An upright 13 kg battery, 132 mm long, 236 mm wide and 289 mm high, stands in the middle of a robot's body. It needs a cross member before and behind it that steadies it and carries its hold-down. The side panels' inner faces are 284 mm apart. Each panel has two M5 clearance holes for each member, 80 mm from the battery's middle and 162 and 182 mm above its base. Between battery and member there must be room for a 3 mm foam guide and 1 mm of play. On top, M5 hold-down pillars stand 45 mm either side of the centreline, and the rear member also takes two rubber mounts at ±95 mm. A kerb blow throws the battery against one member with up to 400 N. Twenty members a year are required.

I choose 20 × 40 slotted profile in 6063-T6, set with its 40 mm side upright. Its two cores are 20 mm apart and fall exactly on the two holes in each panel. With two screws at each end the beam can't roll when the battery leans on it, as a single-core bar could.

It is 20 mm thick, so its face lies 70 mm from the battery's middle. The battery takes 66 mm of that, the foam 3 mm, and 1 mm is left as play.

The blow bends it the thin way: 400 N × 284 mm / 4 = 28 N m, or about 22 MPa. The slot on top takes the pillars and rubber mounts without drilling, so both beams are the same piece. It is sawn to 284 mm, and all four core ends are tapped M5, 16 mm deep.

The model, in CadQuery:

```python
"""Battery beam. z runs along it, across the robot, and y is upright; the origin is the beam's middle, 80 from the battery's middle and 172 above its base."""

import cadquery as cq

BAR, SLOT, LIP, SLOT_DEEP, SLOT_WIDE, SLOT_FLOOR, CORE = 20, 6.2, 1.6, 6.25, 11, 5.3, 4.2
BAR_EDGE, BAR_TAP = 1.5, 16
BAR_HOLLOW = [(sx * x, sy * y) for sx, sy in ((1, 1), (-1, 1), (-1, -1), (1, -1)) for x, y in [(8.2, 2.7), (6.2, 2.7), (3.2, 5.7)][::sx * sy]]  # between the cores of a 20 x 40
FRAME_W = 284


def bore(body, d, places, z0, z1):
    """Holes along z in the body."""
    return body.cut(cq.Workplane("XY", origin=(0, 0, z0)).pushPoints(places).circle(d / 2).extrude(z1 - z0))


def profile_points(cells=1):
    """Outline of a 20 x 20 or 20 x 40 profile, anticlockwise."""
    half, knee = BAR / 2, SLOT_DEEP - (SLOT_WIDE - SLOT_FLOOR) / 2
    right = [(SLOT / 2, 0), (SLOT / 2, LIP), (SLOT_WIDE / 2, LIP), (SLOT_WIDE / 2, knee), (SLOT_FLOOR / 2, SLOT_DEEP)]
    slot = [(-u, deep) for u, deep in right] + right[::-1]
    points = []
    for (cx, cy), (ux, uy), count in (((-half, -half * cells), (1, 0), 1), ((half, -half * cells), (0, 1), cells), ((half, half * cells), (-1, 0), 1), ((-half, half * cells), (0, -1), cells)):
        points.append((cx, cy))
        points += [(cx + ux * (half + k * BAR + u) - uy * deep, cy + uy * (half + k * BAR + u) + ux * deep) for k in range(count) for u, deep in slot]
    return points


def cores(cells=1):
    return [(0, BAR * (k - (cells - 1) / 2)) for k in range(cells)]


length = FRAME_W
cells = 2

bar = (
    cq.Workplane("XY")
    .polyline(profile_points(cells)).close()
    .polyline(BAR_HOLLOW).close()
    .pushPoints(cores(cells)).circle(CORE / 2)
    .extrude(length / 2, both=True)
    .edges("|Z and (<X or >X) and (<Y or >Y)").fillet(BAR_EDGE)
)
bar = bore(bar, 5, cores(cells), -length / 2, BAR_TAP - length / 2)
bar = bore(bar, 5, cores(cells), length / 2 - BAR_TAP, length / 2)

result = bar
```
